Six small motors hang under a heated row of cells and turn magnets below the glass; this part carries them and a circuit board. The datum is the row's centre on the underside of a plastic collar, x across, y along, in mm. Motors stand at y ±26, ±78 and ±130; each is 28 across with a 10 mm boss and M3 threads 9.5 either side along y. Magnet cups of 22 mm turn 1 mm above the datum plane. The collar has M3 threads at x ±29, y ±78. The board hangs on standoffs with M3 threads at x ±25, y ±54. A thermal cut-out with a flange of 32 x 10 and a round body of 16 must pass at y 0, and a sensor's lead in a 12 mm bush at y -52. The housing is 70 wide inside. Each motor weighs 44 g and gives 10 mN·m. Two go into each instrument, 200 a year.

The load is small: six motors are 0.26 kg. What matters is that they stand on the cells' axes and that nothing touches the cups. A flat sheet does both, and laser cutting places all holes in one go. It is 3 mm 6061 aluminium, not magnetic, so it doesn't pull on the magnets.

The plate is 66 x 290 mm, which leaves 2 mm to the housing on each side. Six 10.2 mm holes centre the motors by their bosses.

The cups are 22 mm across and turn 1 mm above the plate, right over the motor screws. So those screws are countersunk; the heads need 1.9 mm of the 3 mm. The standoffs' screws are sunk too.

A window of 36 x 20 mm passes the cut-out with its flange, so the plate can be taken off without unscrewing it. The four fixing holes are plain, since their heads are underneath.

CAD program (FreeCAD, mm):

```python
"""Stirrer plate, z up; the brief's datum lies at (0, 158, 55)."""

import FreeCAD as App
import Part
from FreeCAD import Vector

UP = Vector(0, 0, 1)
DOWN = Vector(0, 0, -1)
CAP, SUNK = "ISO4762", "ISO10642"
CLEARANCE = {3: 3.4, 4: 4.5, 5: 5.5}
HEADS = {SUNK: {3: (6.72, 1.86, 2), 4: (8.96, 2.48, 2.5), 5: (11.2, 3.1, 3)}}  # across, high, key


def both(a, middle=0):
    return (middle - a, middle + a)


def grid(xs, ys, zs):
    """All points with these coordinates; each is a number or several."""
    xs, ys, zs = (v if isinstance(v, (tuple, list)) else (v,) for v in (xs, ys, zs))
    return [Vector(x, y, z) for x in xs for y in ys for z in zs]


def row(middle, pitch, count):
    return [middle + (k - (count - 1) / 2) * pitch for k in range(count)]


BOARD_T = 1.6
COLLAR_Z = (55, 75)
CELL_PITCH = 52
CELL_Y = row(158, CELL_PITCH, 6)
STIRRER_PLATE_T = 3
THERMISTOR_BUSH = (10, 12, STIRRER_PLATE_T, 14)
STIRRER_Z = COLLAR_Z[0] - STIRRER_PLATE_T
THERMOSTAT_Y, THERMISTOR_Y = sum(CELL_Y) / 6, CELL_Y[1] + CELL_PITCH / 2
BLOCK_BOARD_HOLES = grid(both(25), both(54), 0)
BLOCK_STANDOFF_L = 40
BLOCK_BOARD_AT = Vector(0, THERMOSTAT_Y, STIRRER_Z - BLOCK_STANDOFF_L - BOARD_T)  # hangs under the stirrer plate, and is plugged up on the bench

# Each group of like screws: standard, d, length, the way the heads look, and the seats of the heads
STIRRER_PLATE_SCREWS = (CAP, 3, 10, DOWN, grid(both(29), (CELL_Y[1], CELL_Y[4]), STIRRER_Z))
STIRRER_SCREWS = (SUNK, 3, 6, UP, [Vector(0, y + k, COLLAR_Z[0]) for y in CELL_Y for k in both(9.5)])
BLOCK_STANDOFFS = [BLOCK_BOARD_AT + p + Vector(0, 0, BOARD_T) for p in BLOCK_BOARD_HOLES]
BLOCK_STANDOFF_SCREWS = (SUNK, 3, 8, UP, [p + Vector(0, 0, BLOCK_STANDOFF_L + STIRRER_PLATE_T) for p in BLOCK_STANDOFFS])


def block(x, y, z, r):
    """A box between these bounds, with the upright edges rounded."""
    box = Part.makeBox(x[1] - x[0], y[1] - y[0], z[1] - z[0], Vector(x[0], y[0], z[0]))
    return box.makeFillet(r, [e for e in box.Edges if e.BoundBox.ZLength > 1])


def hole(points, d, depth, out=UP):
    return [Part.makeCylinder(d / 2, depth, p, out * -1) for p in points]


def clear(screws):
    """Clearance holes, countersunk for sunk heads."""
    standard, d, length, out, points = screws
    tools = hole(points, CLEARANCE[d], length, out)
    if standard == SUNK:
        head, high, _ = HEADS[SUNK][d]
        tools += [Part.makeCone(head / 2, d / 2, high, p, out * -1) for p in points]
    return tools


def make_stirrer_plate():
    z = (STIRRER_Z, COLLAR_Z[0])
    plate = block(both(33), (CELL_Y[0] - 15, CELL_Y[5] + 15), z, r=4)
    cuts = hole(grid(0, CELL_Y, z[1]), 10.2, STIRRER_PLATE_T)
    cuts.append(block(both(18), both(10, THERMOSTAT_Y), z, r=3))
    cuts += hole([Vector(0, THERMISTOR_Y, z[1])], THERMISTOR_BUSH[1], STIRRER_PLATE_T)
    cuts += clear(STIRRER_SCREWS)
    cuts += clear(BLOCK_STANDOFF_SCREWS)
    cuts += clear(STIRRER_PLATE_SCREWS)
    return plate.cut(cuts)


result = make_stirrer_plate()
Part.show(result)
```
